Five push keys in one piece, for the top panel of a table-top unit that is used at home and wiped with a wet cloth.

Heights are from the top of the circuit board, positions from the middle key.

- Five tactile switches on the board, 18 mm apart in a row, 5 mm high.
- Panel: underside at 8.3 mm, outer face at 11.5 mm, with a round opening over each switch, 11 mm across at the outer face and 10.7 mm at the underside.
- Keys should be easy to find by touch and to press with a weak finger, and must come back by themselves.
- A switch may not be pressed while nobody touches its key.
- Drips at the openings must not run onto the switches.
- Board and panel are screwed together with the part between them. There is room for 100 x 24 mm.
- 20,000 a year.

Keys that spring back and a cover against drips can be one piece of silicone, pressed in a hot mould.

It is a shallow box turned upside down, 92 x 18 mm. Its 1.6 mm walls stand on the board and reach the panel's underside at 8.3 mm, so the part is trapped without any fastening, and water that gets past a key stays on its roof.

The roof is 0.8 mm thick. It flexes round each key and lifts it again. The keys are 10 mm across at the roof, where the openings are narrowest at 10.7 mm, so they have 0.3 mm of play all round. They reach 13 mm, which is 1.5 mm proud of the panel. Their top edges are rounded to 1 mm.

Under each key a 5 mm plunger comes down to 5.3 mm. That leaves 0.3 mm to the switch, so a slightly tight assembly doesn't hold it pressed, and the key still has little lost travel.

The part in build123d (millimetres):

```python
"""Keypad."""

import math
from functools import cache
from build123d import *

DRAFT = 1  # degrees
UNIT_WALL = 2.2
UPPER_H = 36
WINDOW_T = 1
CEILING = UPPER_H - WINDOW_T - UNIT_WALL
BOARD_TOP = 24.5
KEYS_X = [18 * k for k in range(-2, 3)]
KEY_D = 10
KEY_PROUD = 1.5
SWITCH_H, SWITCH_GAP = 5, 0.3  # PTS645 tactile switch
KEYPAD, KEYPAD_WEB, KEYPAD_WALL = (92, 18), 0.8, 1.6


def outline(points):
    with BuildSketch() as sketch:
        with BuildLine():
            Polyline(*points, close=True)
        make_face()
    return sketch.face()


def turned(points, axis=Axis.X):
    """A solid of revolution from (along, radius) points."""
    with BuildPart() as part:
        with BuildSketch(Plane.XY if axis == Axis.X else Plane.XZ):
            add(outline(points if axis == Axis.X else [(r, z) for z, r in points]))
        revolve(axis=axis)
    return part.part


def post(d, z0, z1, draft=DRAFT):
    """A round pin or boss on the z axis, d across at z0 and narrower at z1."""
    return turned([(z0, 0), (z0, d / 2), (z1, d / 2 - abs(z1 - z0) * math.tan(math.radians(draft))), (z1, 0)], Axis.Z)


def keypad_block(inset, height):
    with BuildPart() as part:
        with BuildSketch():
            RectangleRounded(KEYPAD[0] - 2 * inset, KEYPAD[1] - 2 * inset, 4 - inset)
        extrude(amount=height, taper=DRAFT)
    return part.part


def keypad_room():
    return keypad_block(KEYPAD_WALL, CEILING - BOARD_TOP - KEYPAD_WEB)


@cache
def make_keypad():
    high = CEILING - BOARD_TOP
    with BuildPart() as keypad:
        add(keypad_block(0, high))
        add(keypad_room(), mode=Mode.SUBTRACT)
        add([Pos(x, 0) * post(KEY_D, high, UPPER_H + KEY_PROUD - BOARD_TOP) for x in KEYS_X])
        fillet(keypad.edges().group_by(Axis.Z)[-1], 1)
        add([Pos(x, 0) * post(5, high, SWITCH_H + SWITCH_GAP, 3) for x in KEYS_X])
    return keypad.part


result = make_keypad()
```
